40,000 times a year we need a gripping cover for the cable nut of an industrial plug. Electricians tighten this nut by hand on site, in wet gloves, with up to 5 Nm.

The nut is PA6 and 37.5 mm long. Behind its front rim, its diameter is 72.6 mm at the rim, 71.4 at 11.5 mm, 68.8 at 15 mm, 68 at 34.5 mm and 63 at the back. Six ribs, 60° apart and 2 mm wide, stand about 1 mm proud from 15 to 32 mm.

A fixed housing, 77.2 mm in diameter, lies 0.4 mm ahead of the rim. It bears sixteen marks, 0.8 mm wide and 22.5° apart. The nut can be locked only when points on its rim, the first 11.25° from one rib or the rib opposite and then every 22.5°, face those marks. From the other four ribs, the nearest point is 3.75° away. The user has to see this.

Expect rain, mud and -25 to +40 °C.

Two things are asked of this cover: grip for a wet glove, and a sign of where the nut can lock.

For the sign, sixteen grooves, 0.8 mm wide and 5 mm long, are sunk into the front edge at the lockable angles. They lie in a plain band about 8 mm long, so neither flutes nor studs hide them. The band is 77 mm across, almost level with the housing, so the marks meet with a step of only 0.1 mm.

Behind it, six studded pads stand between flutes about 1 mm deep. At 5 Nm the hand pushes round them with 5 / 0.038 = 130 N. The flutes still leave 1.4 mm of rubber over the nut.

The material is TPE, injected as a second shot over the nut in a grade that bonds to polyamide. The ribs back up the bond: alone they would see 5 / 0.035 = 143 N on about 100 mm², or 1.4 MPa. The studs are 0.6 mm high, so they strip from the mould. The nut must lie in that mould one way or half a turn round: 60° out of place, its marks would be 7.5° wrong.

The part in CadQuery (millimetres):

```python
"""Nut grip."""

from itertools import pairwise
from math import degrees, radians, sin
import cadquery as cq

DRAFT = 0.6
PADS, PAD_HALF_ANGLES, PAD_STEP = 6, (19, 11), 1.1
STUD_R = 1.2
STUD_H = 0.6
STUD_PITCH = 3.5
NUT_L, NUT_R, NOTCHES = 37.5, 38.5, 16
NUT_BOND = [(36.3, 0), (35.7, -11.5), (34.4, -15), (34, -34.5), (31.5, -NUT_L)]
NUT_PAD = [(38.3, -8), (36.8, -34)]


def turned(*section):
    """A solid of revolution about z."""
    return cq.Workplane("XZ").polyline(section).close().revolve(360, (0, 0, 0), (0, 1, 0))


def ribs(count, r0, r1, width, z, height, start=0):
    """Drafted radial ribs that stand on the level z."""
    level = cq.Plane(origin=(0, 0, z), xDir=(1, 0, 0), normal=(0, 0, height))
    return (
        cq.Workplane(level)
        .polarArray((r0 + r1) / 2, start, 360, count)
        .rect(r1 - r0, width)
        .extrude(abs(height), taper=DRAFT)
    )


def between(line, z):
    """The first coordinate of a falling line of points at the level z."""
    (a, z0), (b, z1) = next((span for span in pairwise(line) if z >= span[1][1]), line[-2:])
    return a + (b - a) * (z - z0) / (z1 - z0)


def studs(flank, places):
    """Low studs on a turned flank, at (angle, z)."""
    tip = (STUD_H, 0, 0)
    base = [(-0.1, y * STUD_R, z * STUD_R) for y, z in ((1, 0), (0, 1), (-1, 0), (0, -1))]
    outlines = [base, *[[a, b, tip] for a, b in pairwise([*base, base[0]])]]
    faces = [cq.Face.makeFromWires(cq.Wire.makePolygon(points, close=True)) for points in outlines]
    stud = cq.Solid.makeSolid(cq.Shell.makeShell(faces))
    return cq.Compound.makeCompound([
        stud.moved(cq.Location((0, 0, 0), (0, 0, 1), a) * cq.Location((between(flank, z), 0, z)))
        for a, z in places
    ])


def padded(sleeve, cone):
    """Sinks flutes into a grip, and studs the tapered pads that stand between them."""
    (r0, z0), (r1, z1) = cone
    w0, w1 = (r * sin(radians(180 / PADS - a)) for r, a in zip((r0, r1), PAD_HALF_ANGLES))
    layer = turned((r0 + PAD_STEP, z0 + 2), (r0 - PAD_STEP, z0 - 2), (r1 - PAD_STEP - 0.3, z1 - 5), (r0 + PAD_STEP, z1 - 5))
    outlines = []
    for y, flare in ((r0 - 8, -2), (r0 + 2, 1.5)):
        corners = [(-w0 - flare, z0 + 1), (w0 + flare, z0 + 1), (w1 + 1.5 + flare, z1 - 4), (-w1 - 1.5 - flare, z1 - 4)]
        outlines.append(cq.Wire.makePolygon([(x, -y, z) for x, z in corners], close=True))
    flute = cq.Workplane(obj=cq.Solid.makeLoft(outlines, True)).intersect(layer)
    places = []
    for row in range(int((z0 - z1 - 2) / (STUD_PITCH / 2)) + 1):
        z = z0 - 1.2 - row * STUD_PITCH / 2
        step = degrees(STUD_PITCH / 2 / between(cone, z))
        edge = between([*zip(PAD_HALF_ANGLES, (z0, z1))], z) - 0.75 * step
        places += [(pad * 360 / PADS + k * step, z) for pad in range(PADS) for k in range(row % 2 - 12, 13, 2) if abs(k) * step < edge]
    grip = sleeve
    for pad in range(PADS):
        grip = grip.cut(flute.rotate((0, 0, 0), (0, 0, 1), pad * 360 / PADS))
    return grip.union(studs(cone, places))


def ticks(z, length):
    """Marks for the front edge, which face the housing's where the nut can lock."""
    return ribs(NOTCHES, NUT_R - 0.5, NUT_R + 1.5, 0.8, z, length, 180 / NOTCHES)


sleeve = (
    cq.Workplane("XZ")
    .moveTo(*NUT_PAD[1])
    .radiusArc((33, -NUT_L), 4)
    .polyline([*reversed(NUT_BOND), (NUT_R - 0.6, 0), (NUT_R, -0.6), NUT_PAD[0]], includeCurrent=True)
    .close()
    .revolve(360, (0, 0, 0), (0, 1, 0))
    # grooves for the nut's ribs, which key the grip
    .cut(ribs(PADS, 33.5, 35.3, 2, -12, -20))
    .cut(ticks(0, -5))
)

result = padded(sleeve, NUT_PAD)
```
